A small hand lift has a platform above a fixed block. Lowered, the platform's front edge rests on two pins in the block's side, through this part.

Measured from the platform's underside, its mid-length and the block's side face:
- Pins: 6.35 mm diameter, at 76.2 mm each side of the middle, axes 10.9 mm below the platform. They stand out 3.2 mm, then carry 5.7 mm screw heads for another 3.5 mm.
- The platform rises 6 mm straight off the pins and must find them again.
- Platform: 6.35 mm thick, front edge 257 mm long and 11.9 mm out from the block. It has 6-32 threads 125.5 mm each side of the middle, 8.9 mm out.
- Screws to use: 22.2 mm long, with a 3.2 mm spacer under the head. They must not come through the platform.
- Keep 1 mm or more off the block.
- Load: up to 68 N on one pin.
- Clean room, wiped with isopropanol. 60 a year.

The part is a bar along the platform's edge with two notches, open downward so that the pins can leave. I mill it from 6061-T6 bar and hard anodise it, because the pins rub in the notches.

The bar is 10.2 mm wide: it starts 1.7 mm off the block and ends flush with the platform. At 13.4 mm high, plus the spacer, it leaves 5.6 mm of screw in the 6.35 mm platform.

Each notch is 9.2 mm wide, 1.4 mm more than the pin on each side, so the pin finds its way in. Its round floor lies 7.7 mm below the platform, exactly at the top of the pin, and draws the pin to the middle. The notch runs 7.2 mm in from the block side. The screw head reaches 5 mm in, so it stays clear, and a 3 mm wall closes the outside. The notches are wider than the cutter and open to one face, so they are milled without turning the bar over.

The part in FreeCAD (millimetres):

```python
"""Rail. The front rest: the block's rest pins seat in its notches. 
Drawn upside down: Z counts downward from the platform's underside. X = 0 is the mid-length,
and Y = 0 is the inner face, 1.7 off the block's side.
"""

import FreeCAD as App
import Part
from FreeCAD import Vector

CLEAR_D = 3.8
SPACER_D = 6.35
CORNER_R = 0.5
GAP = 6.8
PLATE_W = 93.6
RAIL_L, RAIL_W, RAIL_H = 257, 10.2, 13.4
NOTCH_W, NOTCH_DEPTH = 9.2, 7.2
REST_X, REST_Z = 76.2, 4.1
FRONT_SCREW_X = 125.5
CORNER_Y = 43.8
RAIL_Y = PLATE_W / 2 - RAIL_W
NOTCH_Z = GAP + REST_Z - SPACER_D / 2 + NOTCH_W / 2
FRONT_CORNERS = [(i * FRONT_SCREW_X, -CORNER_Y) for i in (-1, 1)]
REST_PINS = [(i * REST_X, REST_Z) for i in (-1, 1)]


def notch(x):
    """A round-bottomed notch, open at the top, cut in from the inner face."""
    r = NOTCH_W / 2
    top = NOTCH_Z + RAIL_H
    a = Vector(x - r, 0, top)
    b = Vector(x - r, 0, NOTCH_Z)
    c = Vector(x + r, 0, NOTCH_Z)
    d = Vector(x + r, 0, top)
    profile = Part.Wire([
        Part.LineSegment(a, b).toShape(),
        Part.Arc(b, Vector(x, 0, NOTCH_Z - r), c).toShape(),
        Part.LineSegment(c, d).toShape(),
        Part.LineSegment(d, a).toShape(),
    ])
    return Part.Face(profile).extrude(Vector(0, -NOTCH_DEPTH, 0))


rail = Part.makeBox(RAIL_L, RAIL_W, RAIL_H, Vector(-RAIL_L / 2, -RAIL_W, 0))
rail = rail.makeFillet(CORNER_R, [e for e in rail.Edges if abs(e.Length - RAIL_W) < 1e-6])

for x, _ in REST_PINS:
    rail = rail.cut(notch(x))
for x, y in FRONT_CORNERS:
    rail = rail.cut(Part.makeCylinder(CLEAR_D / 2, RAIL_H + 2, Vector(x, y + RAIL_Y, -1)))

result = rail
Part.show(result)
```
